The key turns this core in a car door lock. x runs along its axis from the lever's outer face; z is up.

- Key: 8 (along y) x 3 mm, tip at x 12.5, 2 N m.
- Eight plates, 1.2 x 6 x 13 mm, every 2.3 mm from x 16, sliding 1.3 mm to alternate y sides. Springs beside them: 1.7 mm across, 6.1 long, at z ±3.95. Each pushes on an ear of its plate, which reaches z ±4.7 and lies 1.6 to 3.1 mm from the plate's middle, toward the side to which it springs.
- Sleeve: 13.15 bore, x 14.4 to 34.3; front gap below, 136° wide, 1.3 deep. Take it along after 52°.
- Housing: 18.25 bore; bead of radius 8.3 at x 38.35 holds a 2 kN pull.
- O-ring: 15.5 x 1.5.
- Lever hub: 9.8 bore, x 4 to 9, kept loosely.
- Driven ring: tooth 3 wide below the axis, tip radius 5.1, x 9.2 to 12.7.
- Shutter: 9 x 5.3 flap on a 1 x 12 pin at x 40.95, z 3.2; sheet cap over the face at x 41.8.
- 200,000 yearly.

Eight slots, eight spring wells and a keyway would cost too much to mill at this volume, so the core is die cast in zinc. Slots and wells open along y, the die's draw, and a slide forms the keyway. Only the keyway's broad sides are drafted; the short lands guide the blade's edges.

The barrel is 13 mm across. At the rear an 11.8 mm collar has a recess for the tooth, which engages 5.9 − 5.1 = 0.8 mm. At 2 N m it bears 364 / (0.8 × 3.5) = 130 MPa.

The head's shoulder, 18 mm across, meets the bead and takes the pull. The tail's rim, spread to 10.5 mm, only keeps the lever on. The seal groove is 15.6 mm across its floor, which squeezes the ring 11% for low drag.

A lug 32° wide under the head meets the sleeve's gap after 68 − 16 = 52°. Two flats on the face keep the cap in line with the keyway.

The model, in FreeCAD:

```python
"""Core."""

from math import cos, radians, sin, sqrt, tan

import FreeCAD as App
import Part
from FreeCAD import Vector

DRAFT = 1
CORE_DRAFT = 0.6
SMALL_EDGE, EDGE, BLEND = 0.3, 0.5, 0.8  # radii
PLAY = 0.1
FIT = 0.1  # the whole play of each fit that centres the core or guides the key
REAR_X = 12.9
HUB_X = 4
FLOOR_X, FLOOR_T = 7.2, 1.8
TAIL_X, TAIL_R, STAKE_R = 3.1, 4.8, 5.25
DISH_X, DISH_R, DISH_MOUTH_R = 4.4, 3.7, 4.3
RECESS_W, RECESS_R = 3.8, 3.6
RECESS_DEPTH, DOG_R, CORE_R = 6, 5.9, 6.5
HEAD_X, HEAD_R, FACE_X, FACE_R = 34.3, 9, 41.8, 8.2
SEAL_X = 36.1
SEAL_W = 1.8
SEAL_R = 7.8
RETAINER_X, CRIMP_X, CRIMP_R, FLAT_Y = 38.2, 40, 7.1, 7.6
KEY_W, KEY_T, KEY_END_X = 8, 3, 12.5  # for the car's 8 x 3 inner-track key blade
POCKET_X, POCKET_W, POCKET_Z = 35.2, 9.6, (-2.4, 4.3)
CODE = "CBAABCBA"
TUMBLER_X, TUMBLER_PITCH, THROW = 16, 2.3, 1.3
TUMBLER_W = 6
TUMBLER_T = 1.2
EAR_Y = 1.6
WELL_Z, WELL_D = 3.95, 2.2
TUMBLER_SPRING = dict(wire=0.2, outer=1.7, active_coils=12, free_length=7.6, fitted_length=6.1)
TOOTH_R, TOOTH_W, TOOTH_FLANK = 5.1, 3, 3  # too steep for the key's torque to drive it out
LUG_L = 1.2
LUG_ANGLE = 16
CAP_T = 0.4
CAP_BEND = 0.8
FLAP_T = 0.3
KNUCKLE_R = 0.55
PIN_D, PIN_L, PIN_Z = 1, 12, 3.2
DOG_X = FLOOR_X + FLOOR_T + PLAY
SLIDE_END_X = REAR_X - 2 * PLAY
WELL_Y = EAR_Y + THROW - TUMBLER_SPRING["fitted_length"]
PIN_X = FACE_X - FLAP_T - KNUCKLE_R
TUMBLERS = [(TUMBLER_X + i * TUMBLER_PITCH, (-1) ** i) for i in range(len(CODE))]  # x, the side to which it springs
AXIS = Vector(1, 0, 0)


def slope(angle):
    return tan(radians(angle))


def polar(x, radius, angle):
    return Vector(x, radius * cos(radians(angle)), radius * sin(radians(angle)))


def edges_at(shape, x):
    """The edges that lie in a plane square to the lock's axis."""
    return [e for e in shape.Edges if all(abs(v.X - x) < 1e-5 for v in e.Vertexes)]


def rounded(x, width, height, radius, z=0):
    """A rectangle with round corners, square to the lock's axis."""
    corners = []
    for angle, y_side, z_side in ((0, 1, 1), (90, -1, 1), (180, -1, -1), (270, 1, -1)):
        centre = Vector(0, y_side * (width / 2 - radius), z + z_side * (height / 2 - radius))
        corners.append([centre + polar(x, radius, angle + turn) for turn in (0, 45, 90)])
    edges = []
    for i, corner in enumerate(corners):
        edges.append(Part.LineSegment(corners[i - 1][2], corner[0]).toShape())
        edges.append(Part.Arc(*corner).toShape())
    return Part.Wire(edges)


def drafted_pocket(x, width, height, radius, depth, draft, z=0):
    """A pocket with round corners that narrows from x towards the rear."""
    inset = depth * slope(draft)
    mouth = rounded(x, width, height, radius, z)
    bottom = rounded(x - depth, width - 2 * inset, height - 2 * inset, radius - inset, z)
    return Part.makeLoft([mouth, bottom], True, True)


def drafted_slot(x, z, width, height, depth):
    """A slot that narrows from y = -HEAD_R inward."""
    inset = depth * slope(CORE_DRAFT)
    x_min, x_max = x - width / 2, x + width / 2
    z_min, z_max = z - height / 2, z + height / 2
    return Part.makeWedge(
        x_min, -HEAD_R, z_min, z_min + inset, x_min + inset,
        x_max, depth - HEAD_R, z_max, z_max - inset, x_max - inset,
    )


def sector(x, inner, outer, start, end, length):
    """A part of a ring between two angles."""
    middle = (start + end) / 2
    outline = Part.Wire([
        Part.LineSegment(polar(x, inner, start), polar(x, outer, start)).toShape(),
        Part.Arc(polar(x, outer, start), polar(x, outer, middle), polar(x, outer, end)).toShape(),
        Part.LineSegment(polar(x, outer, end), polar(x, inner, end)).toShape(),
        Part.Arc(polar(x, inner, end), polar(x, inner, middle), polar(x, inner, start)).toShape(),
    ])
    return Part.Face(outline).extrude(Vector(length, 0, 0))


def dog(tip, width, length):
    """The core's recess for the driven ring's tooth; its tip is an arc about the axis."""
    top = TOOTH_R - 1
    spread = (CORE_R - top) * slope(TOOTH_FLANK)
    inset = length * slope(CORE_DRAFT) / cos(radians(TOOTH_FLANK))
    ends = []
    for x, half in ((DOG_X, width / 2), (DOG_X + length, width / 2 - inset)):
        corners = [
            Vector(x, -half - spread, -CORE_R), Vector(x, half + spread, -CORE_R),
            Vector(x, half, -top), Vector(x, -half, -top),
        ]
        ends.append(Part.makePolygon([*corners, corners[0]]))
    tooth = Part.makeLoft(ends, True, True)
    hub = Part.makeCone(tip, tip + length * slope(CORE_DRAFT), length, Vector(DOG_X, 0, 0), AXIS)
    return tooth.cut(hub)


def wells(side):
    """Room for the springs and ears on one side of the core."""
    depth = HEAD_R - WELL_Y
    ear = WELL_Z - TUMBLER_W / 2 + 2 * PLAY
    rooms = []
    for x in [x for x, s in TUMBLERS if s == side]:
        well = Part.makeCone(
            WELL_D / 2, WELL_D / 2 - depth * slope(CORE_DRAFT), depth, Vector(x, -HEAD_R, -WELL_Z), Vector(0, 1, 0)
        )
        rooms.append(well.fuse(drafted_slot(x, ear / 2 - WELL_Z, TUMBLER_T + 4 * PLAY, ear, depth)))
    return [room.rotated(Vector(0, 0, 0), AXIS, 180 if side == 1 else 0) for room in rooms]


def keyway():
    """Key slot, the shutter's pocket and the seat of its pin."""
    # only the broad sides have draft: the short lands between the tumblers guide the blade's edges
    length = POCKET_X - KEY_END_X
    rear = rounded(KEY_END_X, KEY_W + FIT, KEY_T + FIT, SMALL_EDGE)
    front = rounded(POCKET_X, KEY_W + FIT, KEY_T + FIT + 2 * length * slope(CORE_DRAFT), SMALL_EDGE)
    slot = Part.makeLoft([rear, front], True, True)
    pocket = drafted_pocket(
        FACE_X, POCKET_W, POCKET_Z[1] - POCKET_Z[0], EDGE, FACE_X - POCKET_X, CORE_DRAFT, sum(POCKET_Z) / 2
    )
    pocket = pocket.makeFillet(SMALL_EDGE, edges_at(pocket, POCKET_X))
    # lead-in for the blade
    lead_in = drafted_pocket(POCKET_X, KEY_W + BLEND, KEY_T + BLEND, BLEND, BLEND, 30)
    seat_x = PIN_X - PIN_D / 2
    seat_l, seat_w = PIN_L + 2 * PLAY, PIN_D + PLAY
    pin_seat = Part.makeBox(FACE_X - seat_x, seat_l, seat_w, Vector(seat_x, -seat_l / 2, PIN_Z - seat_w / 2))
    return slot.fuse(pocket).fuse(lead_in).fuse(pin_seat)


def button():
    """The front of the core's head; two flats keep the cap's opening in line with the keyway."""
    z = sqrt(FACE_R**2 - FLAT_Y**2)
    a, b = Vector(CRIMP_X, FLAT_Y, -z), Vector(CRIMP_X, FLAT_Y, z)
    c, d = Vector(CRIMP_X, -FLAT_Y, z), Vector(CRIMP_X, -FLAT_Y, -z)
    outline = Part.Wire([
        Part.LineSegment(a, b).toShape(),
        Part.Arc(b, Vector(CRIMP_X, 0, FACE_R), c).toShape(),
        Part.LineSegment(c, d).toShape(),
        Part.Arc(d, Vector(CRIMP_X, 0, -FACE_R), a).toShape(),
    ])
    solid = Part.Face(outline).extrude(Vector(FACE_X - CRIMP_X, 0, 0))
    solid = solid.makeFillet(2, [e for e in solid.Edges if abs(e.Vertexes[0].X - e.Vertexes[-1].X) > 1])
    solid = solid.makeFillet(CAP_BEND, edges_at(solid, FACE_X))
    return solid.makeFillet(CAP_T, edges_at(solid, CRIMP_X))


rim_x, lean = HUB_X - PLAY, 0.1
seal = (SEAL_X - SEAL_W / 2, SEAL_X + SEAL_W / 2)
# spread rim, journal, driving collar, barrel, and head with seal groove, retaining flange and neck
points = [
    (DISH_X, 0), (CRIMP_X, 0), (CRIMP_X, CRIMP_R), (RETAINER_X + lean / 2, CRIMP_R), (RETAINER_X - lean / 2, HEAD_R),
    (seal[1] + lean, HEAD_R), (seal[1], SEAL_R), (seal[0], SEAL_R), (seal[0] - lean, HEAD_R),
    (HEAD_X + lean, HEAD_R), (HEAD_X, CORE_R), (REAR_X, CORE_R), (REAR_X, DOG_R), (DOG_X, DOG_R - 0.04), (DOG_X, TAIL_R),
    (rim_x, TAIL_R - 0.05), (rim_x, STAKE_R), (TAIL_X, STAKE_R), (TAIL_X, DISH_MOUTH_R), (DISH_X, DISH_R),
]
profile = Part.Face(Part.makePolygon([Vector(x, y, 0) for x, y in [*points, points[0]]]))
core = profile.revolve(Vector(0, 0, 0), AXIS, 360)
core = core.makeFillet(SMALL_EDGE, edges_at(core, TAIL_X))
core = core.fuse(button())

# reset lug
core = core.fuse(
    sector(HEAD_X - LUG_L, CORE_R - EDGE, HEAD_R - PLAY, -90 - LUG_ANGLE, -90 + LUG_ANGLE, LUG_L + 2 * lean)
)

# flat-sided recess in the tail
narrowing = RECESS_DEPTH * slope(DRAFT)
half = RECESS_W / 2
flats = Part.Face(Part.makePolygon([
    Vector(DISH_X, -TAIL_R, -half),
    Vector(DISH_X, -TAIL_R, half),
    Vector(DISH_X + RECESS_DEPTH, -TAIL_R, half - narrowing),
    Vector(DISH_X + RECESS_DEPTH, -TAIL_R, narrowing - half),
    Vector(DISH_X, -TAIL_R, -half),
])).extrude(Vector(0, 2 * TAIL_R, 0))
recess = Part.makeCone(RECESS_R, RECESS_R - narrowing, RECESS_DEPTH, Vector(DISH_X, 0, 0), AXIS).common(flats)
core = core.cut(recess)

# recess for the driven ring's tooth, drafted like it
core = core.cut(
    dog(TOOTH_R - 2.5 * PLAY, TOOTH_W + FIT + 2 * (SLIDE_END_X - DOG_X) * slope(CORE_DRAFT), REAR_X - DOG_X)
)

flare = 2 * HEAD_R * slope(CORE_DRAFT)
for angle in (0, 180):  # tumbler slots, drafted from the middle
    slots = [
        drafted_slot(x, 0, TUMBLER_T + 1.5 * PLAY + flare, TUMBLER_W + FIT + flare, HEAD_R)
        for x, _ in TUMBLERS
    ]
    core = core.cut([slot.rotated(Vector(0, 0, 0), AXIS, angle) for slot in slots])

for rooms in (wells(1), wells(-1), [keyway()]):
    core = core.cut(rooms)

result = core.removeSplitter()
Part.show(result)
```
